This is the fixed member of a three-member ball slide for a server rack. Distances run rearward from the front post's seat; heights are from the server's side.

- Guide 3 mm balls in two rows, 16.9 mm either side of centre, at height 4.2. Their strips lie at 173 to 539 when closed, run 140 mm forward and must be caught within 3 mm past either end of that run.
- Front bracket: 39.6 mm wide inside, web underside at 9.9, 4 mm rivets at 47 and 144.
- A rear bracket slides along the outside. Its 3.4 mm central slot needs a stop from 534 to 542, reaching height 11.9.
- The middle rail ends at 680 when closed and must stop there. After 280 mm of travel its stop edges, 2 to 3 mm off centre at heights 6.6 to 8.4, must be held at 365.
- A sprung hump on it, 3.8 mm wide and 8.5 high, must click past 316 and be pressed down 1.4 mm.
- The member goes on over the balls and the middle rail lengthwise, from the front.
- Bending across the width: 43 N·m.
- Indoor air; 100,000 a year.

The section is constant and the volume high, so I roll form it from 1.2 mm DC01 and zinc plate it. It is a C, 655 mm long, whose sides wrap the balls in raceways of 1.53 mm radius. I estimate the modulus on edge at 576 mm³, so 43 N·m gives about 75 MPa.

The stops are punched free in the flat web and bent once the rail is on, as the one at the rear would run into the middle rail during fitting. Two fins at 355 to 365 are bent along the rail, so the middle rail strikes their rear edges, each backed by 10 mm of fin. A 3 mm wide lance reaches down to 7.1 and presses the 8.5 hump by 1.4. A 12 mm tab at the rear ends the closing stroke.

The single fin for the rear bracket is bent upward. It stands 0.6 mm off centre, which lets it swing up through the slot. Pips staked in the raceways at 33 and 539 keep the balls in: the end balls sit 4 mm inside their strips and meet the pips about 2 mm past either end of the run.

CAD program (CadQuery, mm):

```python
"""Outer rail."""

from math import cos, pi, radians, tan
import cadquery as cq

BALL, BALL_Z, OUTER_ROW = 3, 4.2, 16.9
GROOVE = BALL / 2 + 0.03  # the rolls' scatter is taken up by choosing from graded balls
MIDDLE_OUT = 280
STRIP_Y = 173
STRIP_L = 366
OUTER_T, OUTER_Y, OUTER_L, OUTER_TOP, OUTER_WRAP = 1.2, 31, 655, 9.9, 28
LANCE_Y, LANCE_W, LANCE_TIP, LANCE_POINT = 316, 3, 7.1, 329
FIN_L, STOP_X, STOP_Y, STOP_TIP = 10, 2.8, 365, 7  # where the fins of outer and middle rail meet
DEPTH_FIN_Y, DEPTH_FIN_L, DEPTH_FIN_PROUD = 534, 8, 0.5
DEPTH_FIN_X = 0.6  # off centre, so that it can be bent up through the rear bracket's slot
END_TAB_W, END_TAB_TIP = 12, 4
MIDDLE_Y = 12
MIDDLE_L = 668
BRACKET_T = 1.2
SLIDE_PLAY = 0.3
DOME_YS = (47, 144)
SHANK_HOLE = 4.1


def flank(corner, lean, z, *radius):
    """The point at height z on a flank that leaves a raceway's corner, leaning outward by an angle."""
    return corner[0] + abs(z - BALL_Z) * tan(radians(lean)), z, *radius


OUTER_Z = OUTER_TOP - OUTER_T / 2
race = (OUTER_ROW + (GROOVE + OUTER_T / 2) / cos(radians(OUTER_WRAP)), BALL_Z, GROOVE)
waist = flank(race, -OUTER_WRAP, 6.55, 0.6)
OUTER_FOLD = [(0, OUTER_Z), (waist[0], OUTER_Z, 0.6), waist, race, flank(race, -OUTER_WRAP, 1.2)]
REAR_TOP = OUTER_TOP + SLIDE_PLAY + BRACKET_T
OUTER_END, MIDDLE_END = OUTER_Y + OUTER_L, MIDDLE_Y + MIDDLE_L


def bent(work, fold, t, length):
    """A strip of thickness t, bent to a fold in the workplane and extruded square to it."""
    points = [cq.Vector(*p[:2]) for p in fold]
    ways = [(b - a).normalized() for a, b in zip(points, points[1:])]
    backs = [(p[2] + t / 2) * tan(a.getAngle(b) / 2) for a, b, p in zip(ways, ways[1:], fold[1:])]
    backs = [0, *backs, 0]

    # the ends of the straights on each side of the strip
    sides = []
    for side in (-t / 2, t / 2):
        ends = []
        for i, way in enumerate(ways):
            out = cq.Vector(-way.y, way.x) * side
            for end in (points[i] + way * backs[i] + out, points[i + 1] - way * backs[i + 1] + out):
                ends.append((end.x, end.y))
        sides.append(ends)

    there, back = sides[0], sides[1][::-1]
    work = work.moveTo(*there[0])
    for side in (there, back):
        if side is back:
            work = work.lineTo(*back[0])
        for i, end in enumerate(side[1:]):
            work = work.tangentArcPoint(end, relative=False) if i % 2 else work.lineTo(*end)
    return work.close().extrude(length)


def tongue_length(z, tip, t):
    """How long a tongue lies flat that is bent square, at half its thickness, to reach from z to tip."""
    return abs(tip - z) - t + pi / 2 * t


def opening(corners):
    """The tool that cuts an outline out of the web."""
    return cq.Workplane("XY").polyline(corners).close().extrude(OUTER_TOP)


def add_lug(body, y, z, tip, width, t, window):
    """A tongue punched free in a rail's web, and bent across the rail once the slide is together. Its rear face ends up at y."""
    root = y - 1.5 * t
    end = root + tongue_length(z, tip, t)
    half = [(width / 2 + t, root), (width / 2 + t, end + t / 2), window]
    fold = [(root - 1, z), (y - t / 2, z, t / 2), (y - t / 2, tip)]
    lug = bent(cq.Workplane("YZ", origin=(-width / 2, 0, 0)), fold, t, width)
    return body.cut(opening(half + [(-x, y) for x, y in reversed(half)])).union(lug)


def add_fins(body, x, y, length, z, tip, t, pair=True):
    """Like a lug, but bent along the rail, so that a stop is struck on its edge: a pair at x to each side, or a single one at x."""
    root, rear = x + t, y + length
    left = -root if pair else root - tongue_length(z, tip, t) - t
    corners = [(left, y - t), (root, y - t), (root, rear + t), (left, rear + t)]
    fold = [(root + 0.2, z), (x, z, t / 2), (x, tip)]
    fin = bent(cq.Workplane("XZ", origin=(0, rear, 0)), fold, t, length)
    body = body.cut(opening(corners)).union(fin)
    return body.union(fin.mirror("YZ")) if pair else body


# the rolled section
body = bent(cq.Workplane("XZ", origin=(0, OUTER_END, 0)), OUTER_FOLD, OUTER_T, OUTER_L)
body = body.mirror("YZ", union=True)

holes = cq.Workplane("XY").pushPoints([(0, y) for y in DOME_YS]).circle(SHANK_HOLE / 2).extrude(OUTER_TOP)
body = body.cut(holes)

# the lance, which takes the detent leaf
body = add_lug(body, LANCE_Y, OUTER_Z, LANCE_TIP, LANCE_W, OUTER_T, (0.5, LANCE_POINT))
# end the middle rail's stroke
body = add_fins(body, STOP_X, STOP_Y - FIN_L, FIN_L, OUTER_Z, STOP_TIP, OUTER_T)
# runs in the rear bracket's slot
body = add_fins(body, DEPTH_FIN_X, DEPTH_FIN_Y, DEPTH_FIN_L, OUTER_Z, REAR_TOP + DEPTH_FIN_PROUD, OUTER_T, pair=False)
# rear stop
body = add_lug(body, MIDDLE_END + OUTER_T, OUTER_Z, END_TAB_TIP, END_TAB_W, OUTER_T, (END_TAB_W / 2 + OUTER_T, OUTER_END + 1))

# the pips staked in the raceways to keep the balls in
pips = (
    cq.Workplane("YZ", origin=(OUTER_ROW + GROOVE, 0, 0))
    .pushPoints([(y, BALL_Z) for y in (STRIP_Y - MIDDLE_OUT / 2, STRIP_Y + STRIP_L)])
    .circle(0.7)
    .extrude(0.7, both=True)
)
result = body.union(pips).union(pips.mirror("YZ"))
```
